- Holds the gauge cartridge with which a robot's forearm roll axis finds its zero. The cartridge's pin drops into a small notch in a rim that turns past it.
- Datum: an M8 screw hole in a milled pad. The pad's face is 14 mm above the rim.
- Two 5 mm dowels stand in the pad, 11 mm to either side of the screw, square to the arm's length.
- Cartridge: M12 thread, 20 mm hexagon, axis 91 mm from the screw. Its seat must be 24 mm above the rim.
- Only the pin's light spring and hand force load it, but the zero must survive knocks and refitting.
- Oil mist; 800 a year.

The difference between pad and cartridge seat is 24 − 14 = 10 mm, so a flat plate of that thickness bridges them without a bend or spacer. S235 is laser-cut and zinc-plated. The plate's full thickness also gives the M12 thread ten millimetres of hold.

The screw only clamps, through a 9 mm hole. Position comes from the two dowels. Their holes are reamed through arm and casting together, so this arm returns to the same place each time it is refitted.

The plate is 34 mm wide. That leaves 3.5 mm outside each dowel hole and 4 mm between dowel and screw hole, and the screw's 13 mm head still clears the dowels. The plate ends 12 mm beyond the cartridge's axis, 6 mm past the thread. All corners are rounded to 5 mm.

The model, in build123d:

```python
"""Gauge arm."""

import math
from collections import namedtuple
from build123d import *

LEAD = 0.5
PITCH = {3: 0.5, 4: 0.7, 5: 0.8, 6: 1, 8: 1.25, 10: 1.5, 12: 1.75, 16: 2, 20: 2.5, 24: 3, 36: 3}
CLEAR = {3: 3.4, 4: 4.5, 5: 5.5, 6: 6.6, 8: 9, 10: 11, 12: 13.5, 16: 17.5, 20: 22, 24: 26}  # ISO 273 medium
KEY_W = 5
KEY_SUNK = 3
GAUGE_ARM_L, GAUGE_ARM_W, GAUGE_ARM_T = (91, 78), 34, 10  # from screw to cartridge, of this arm and of a shorter one; width; thickness
GAUGE_DOWEL, GAUGE_DOWEL_GAP = (5, 16), 22
Z = Vector(0, 0, 1)


def tan(angle):
    return math.tan(math.radians(angle))


def up(height):
    return Pos(0, 0, height)


def pair(place, gap):
    return [place * Pos(i * gap / 2, 0) for i in (-1, 1)]


def rod(place, d, z0, z1):
    return Solid.make_cylinder(d / 2, z1 - z0, Plane(place * up(z0)))


def block(place, w, h, z0, z1):
    return Solid.make_box(w, h, z1 - z0, Plane(place * Pos(-w / 2, -h / 2, z0)))


def outline(points, radius=0):
    """A face through these corners, rounded."""
    if sum(a[0] * b[1] - a[1] * b[0] for a, b in zip(points, [*points[1:], points[0]])) < 0:
        points = points[::-1]
    face = Face(Wire.make_polygon(points))
    return face.fillet_2d(radius, face.vertices()) if radius else face


def oblong(w, h, radius=0):
    return outline([(-w / 2, -h / 2), (w / 2, -h / 2), (w / 2, h / 2), (-w / 2, h / 2)], radius)


Round = namedtuple("Round", "outside inside", defaults=((),))  # two lines of (diameter, z), with z rising


def half_section(shape):
    inside = shape.inside or [(0, shape.outside[0][1]), (0, shape.outside[-1][1])]
    return Plane.XZ * outline([(d / 2, z) for d, z in [*shape.outside, *inside[::-1]]])


Seat = namedtuple("Seat", "name at d high inner fit spigot lead", defaults=(0, False, False, True))  # a round cut that stands on its floor
Flat = namedtuple("Flat", "name at w h high")  # a face-milled field
Holes = namedtuple("Holes", "name places d depth thread fit", defaults=(0, False))
Keyseat = namedtuple("Keyseat", "name at long")  # on the shaft's skin
Groove = namedtuple("Groove", "name at path wide deep")  # for a seal: path is its middle line, on the face
FLAT_R, DRILL_POINT = 25, 140


def tapped(name, places, size, length):
    return Holes(name, places, size, length + 3 * PITCH[size], length)


def band(path, wide):
    """The strip along a closed line."""
    return Face(path.offset_2d(wide / 2), [path.offset_2d(-wide / 2)])


def cutters(feature):
    """The solids that a feature takes away."""
    def spun(points):
        return Solid.revolve(half_section(Round(points)) if points[0][0] else Plane.XZ * outline([(d / 2, z) for d, z in points] + [(0, points[-1][1])]), 360, Axis.Z)

    if isinstance(feature, Flat):
        return [feature.at * Solid.extrude(oblong(feature.w, feature.h, FLAT_R), Z * feature.high)]
    if isinstance(feature, Groove):
        return [feature.at * up(1) * Solid.extrude(band(feature.path, feature.wide), Z * (-feature.deep - 1))]
    if isinstance(feature, Keyseat):
        ends = [rod(place, KEY_W, -KEY_SUNK, 1) for place in pair(feature.at, feature.long - KEY_W)]
        return [block(feature.at, feature.long - KEY_W, KEY_W, -KEY_SUNK, 1).fuse(*ends)]
    if isinstance(feature, Seat):
        d, top = feature.d, feature.high
        if feature.spigot:
            inside = [(feature.inner, 0), (feature.inner, top)]
            return [feature.at * Solid.revolve(half_section(Round([(d, 0), (d, top)], inside)), 360, Axis.Z)]
        mouth = [(d, top - LEAD), (d + 4 * LEAD, top + LEAD)] if feature.fit and feature.lead else [(d, top)]
        return [feature.at * spun([(d, 0), *mouth])]
    drill = feature.d - PITCH[feature.d] if feature.thread else feature.d
    line = [(0, -feature.depth - (drill <= 25) * drill / 2 / tan(DRILL_POINT / 2)), (drill, -feature.depth)]
    if feature.thread:
        line += [(drill, -feature.thread), (feature.d, -feature.thread)]
    hole = spun([*line, (feature.d, 1)])
    return [place * hole for place in feature.places]


def machine(features):
    """Cuts the features into the part that is being built."""
    add([solid for feature in features for solid in cutters(feature)], mode=Mode.SUBTRACT, clean=False)


def plate(face, thickness, features=()):
    with BuildPart() as piece:
        extrude(face, thickness, Z)
        if features:
            machine(features)
    return piece.part


def gauge_arm_cuts(long):
    top = up(GAUGE_ARM_T)
    return [tapped("zero gauge", [top * Pos(0, long)], 12, GAUGE_ARM_T + 4), Holes("screw", [top], CLEAR[8], GAUGE_ARM_T + 1),
            Holes("dowels", pair(top, GAUGE_DOWEL_GAP), GAUGE_DOWEL[0], GAUGE_ARM_T + 2, fit=True)]


def gauge_arm_blank(long):
    return Pos(0, long / 2 + 1) * oblong(GAUGE_ARM_W, long + 22, 5)


long = GAUGE_ARM_L[0]

result = plate(gauge_arm_blank(long), GAUGE_ARM_T, gauge_arm_cuts(long))
```
